Friction holds each joint of a hand-moved control arm, and this ring closes the joint's fixed end and keeps the friction plate from turning. From the bearing housing's end (z = 0), a 28 mm bearing stands out 1 mm, springs and a 28 mm shim sit on it, and the turning hub passes at z = 3.8; the plate lies just below z = 3.5 and has three 2.5 mm wide tabs, at 60, 180 and 300 degrees, which reach 16.5 mm radius, extend down to z = 0.3 and bring up to 0.67 N·m. Four M2 socket screws, with heads 3.8 mm wide and 2 mm high, clamp the ring on the diagonals at 16.7 mm radius; at 0 degrees on that radius a 3 mm stop pin passes through to z = 5.5 and takes 635 N from the hub. The outside is flush with a 39 mm barrel, and a calibrating jig needs a notch in it, 1 mm wide and 0.6 mm deep, at 210 degrees. The cabin is dry, and the yearly need is 600.

A ring 3.5 mm thick fills the space up to the hub and leaves 0.3 mm to run in. It is turned from 6061-T6, then milled for slots and counterbores. Its 28.06 mm bore centres on the projecting bearing and houses springs and shim.

Three slots, 2.53 mm wide, take the tabs with 0.03 mm of play, so the joint has little lost motion when the hand reverses. Each tab brings about 14 N. The slot mouths are rounded by 1.3 mm, and a 0.3 mm chamfer helps the tabs in.

The screw heads lie in 4.1 mm counterbores, 0.4 mm below the face, clear of the hub.

The pin's hole is 3.03 mm, a close fit on purpose: the ring props the pin right beside the hub. The load then bends it over about 1.2 mm; held only by the housing, it would bend over about 4.7 mm.

A small notch in the rim is an index for the calibrating jig.

CAD program (OpenSCAD, mm):

```openscad
// Drag ring. The bearing housing's end, z = 0 in the brief, is z = 16 here; up is the same.

$fn = 180;

BARREL = 39;
RING = 3.5;
HOUSING = 12.5;
RUNNING_GAP = 0.3;
SEAM = 0.2;  // edge break at the seams
LEAD = 0.3;  // lead-in of the bore and its slots
HUB_FACE = 2 * RING + HOUSING + RUNNING_GAP;
RING_BORE = 28.06;  // the bearing stands out of the housing and centres the ring
BOLT_RADIUS = 16.7;  // housing screws and stop pin
BOLT_ANGLES = [45, 135, 225, 315];
BOLT_SEAT = 17.1;
BOLT_COUNTERBORE = 4.1;
PIN_PROP = 3.03;
DRAG_INDEX_ANGLE = 210;
INDEX_WIDTH = 1;
INDEX_DEPTH = 0.6;
TAB_REACH = 16.5;
TAB_SLOT = 2.53;
TAB_ANGLES = [60, 180, 300];
SLOT_MOUTH = 1.3;
M2_CLEAR = 2.4;
EPS = 0.1;

BOTTOM = RING + HOUSING;
TOP = 2 * RING + HOUSING;

DRAG_RING_SECTION = [
    [RING_BORE / 2 - EPS, BOTTOM + SEAM + EPS],
    [RING_BORE / 2 + SEAM, BOTTOM],
    [BARREL / 2 - SEAM, BOTTOM],
    [BARREL / 2, BOTTOM + SEAM],
    [BARREL / 2, TOP - SEAM],
    [BARREL / 2 - SEAM, TOP],
    [RING_BORE / 2 - EPS, TOP],
];

module index_notch(angle) {
    rotate(angle)
        translate([BARREL / 2, 0, 0])
            hull()
                for (side = [-1, 1])
                    translate([side * (INDEX_DEPTH - INDEX_WIDTH / 2), 0, 0])
                        cylinder(h = HUB_FACE, d = INDEX_WIDTH);
}

// The bore with a slot at each of the friction plate's tab angles, blended in at its root.
// Its walls lean outwards by slope per mm of height.
module slotted_bore(h, slope = 0) {
    // centres of the rounded corners between bore and slot
    mouth_y = TAB_SLOT / 2 + SLOT_MOUTH;
    mouth_x = sqrt(pow(RING_BORE / 2 + SLOT_MOUTH, 2) - pow(mouth_y, 2));

    cylinder(h = h, r1 = RING_BORE / 2, r2 = RING_BORE / 2 + slope * h);
    for (angle = TAB_ANGLES)
        rotate(angle) {
            hull()
                for (x = [TAB_REACH / 2, TAB_REACH])
                    translate([x, 0, 0])
                        cylinder(h = h, r1 = TAB_SLOT / 2, r2 = TAB_SLOT / 2 + slope * h);
            difference() {
                linear_extrude(h)
                    polygon([[0, 0], [mouth_x, -mouth_y], [mouth_x, mouth_y]]);
                for (side = [-1, 1])
                    translate([mouth_x, side * mouth_y, -EPS])
                        cylinder(
                            h = h + 2 * EPS,
                            r1 = SLOT_MOUTH + slope * EPS,
                            r2 = SLOT_MOUTH - slope * (h + EPS)
                        );
            }
        }
}

difference() {
    rotate_extrude()
        polygon(DRAG_RING_SECTION);

    for (angle = BOLT_ANGLES)
        rotate(angle)
            translate([BOLT_RADIUS, 0, 0]) {
                cylinder(h = HUB_FACE, d = M2_CLEAR);
                translate([0, 0, BOLT_SEAT])
                    cylinder(h = HUB_FACE - BOLT_SEAT, d = BOLT_COUNTERBORE);
            }

    translate([BOLT_RADIUS, 0, 0])
        cylinder(h = HUB_FACE, d = PIN_PROP);

    slotted_bore(HUB_FACE);
    translate([0, 0, TOP - LEAD])
        slotted_bore(LEAD + EPS, slope = 1);

    index_notch(DRAG_INDEX_ANGLE);
}
```
